Two battery packs ride side by side inside a drone's body, on a removable board above the electronics. The packs are 200 x 90 mm and 2.5 kg each, with the long side along x and their centres at y ±45.5 mm from the body's axis. Each lies on a foam pad, 150 x 70 mm and 6 mm thick, that is glued to the board under the pack's middle.

The board must:
- pass a round hatch of 272 mm;
- rest on a flat ring, radius 100 to 118 mm, open around the y axis, and screw into four M4 posts at x ±84, y ±64 mm;
- hold the packs with two 20 mm straps that go round both, at x ±35 mm;
- also take narrower packs, or packs turned by a quarter;
- bear 210 N in the hardest pull-up;
- weigh little.

Build rate: 300 a year.

The hatch sets the outline: a 266 mm disc passes the 272 mm opening with 3 mm all round. The ring supports it near the edge, so 2 mm of phenolic laminate is enough of a floor without frames. It is routed from sheet in one piece.

The packs' outer sides lie at y ±90.5 mm. The strap slots at y ±98 mm therefore let the straps come up close beside them. Each slot is 35 x 5 mm, wide enough to thread a 20 mm strap by hand. Further rows at 65, 82 and 114 mm suit other pack widths, and the whole pattern repeats on all four sides. For packs turned by a quarter, only the rows at x ±65 and ±82 mm are of use, as the ring lies under those at ±98 and ±114 mm. Two turned packs of 90 mm width take the slots at ±82 mm, which reach out to radius 98.5 mm and so clear the ring by 1.5 mm. The pads stay as they are glued: they end at x ±75 mm, short of these slots, and each turned pack lies across both. The straps then come up past the pads' ends and go round the packs' lower edges.

Four long slots, 96 x 13 mm, open the middle and take out weight. Four 4.5 mm holes pass the screws to the posts. The packs lie over these screws, whose button heads stand 2.2 mm high; the 6 mm pads end short of the heads and keep the packs off them. Eight 2.5 mm holes lie over the ring.

The part in CadQuery (millimetres):

```python
"""Centre board."""

import math
import cadquery as cq

PLATE_T = 2
POST_AT = (84, 64)
RING_R = (100, 118)
SPARE_D, SPARE_AZ = 2.5, (52, 56)  # small holes over the middle of the ring
CENTRE_BOARD_D = 266
LONG_SLOT, LONG_SLOT_X = (96, 13), (16, 46)
STRAP_SLOT, STRAP_SLOT_ROWS, STRAP_X = (35, 5), (65, 82, 98, 114), 35
M4_HOLE = 4.5


def polar(r, degrees):
    return (r * math.cos(math.radians(degrees)), r * math.sin(math.radians(degrees)))


CORNERS = [(1, 1), (-1, 1), (-1, -1), (1, -1)]
POSTS = [(sx * POST_AT[0], sy * POST_AT[1]) for sx, sy in CORNERS]
SPARE_R = sum(RING_R) / 2
STRAPS = [(sx * STRAP_X, sy * y) for y in STRAP_SLOT_ROWS for sx, sy in CORNERS]

result = (
    cq.Workplane("XY")
    .circle(CENTRE_BOARD_D / 2)
    .pushPoints([(s * x, 0) for x in LONG_SLOT_X for s in (-1, 1)])
    .slot2D(*LONG_SLOT, angle=90)
    .pushPoints(STRAPS)
    .slot2D(*STRAP_SLOT)
    .pushPoints([(y, x) for x, y in STRAPS])
    .slot2D(*STRAP_SLOT, angle=90)
    .pushPoints([polar(s * SPARE_R, t * a) for s, t in CORNERS for a in SPARE_AZ])
    .circle(SPARE_D / 2)
    .pushPoints(POSTS)
    .circle(M4_HOLE / 2)
    .extrude(PLATE_T)
)
```
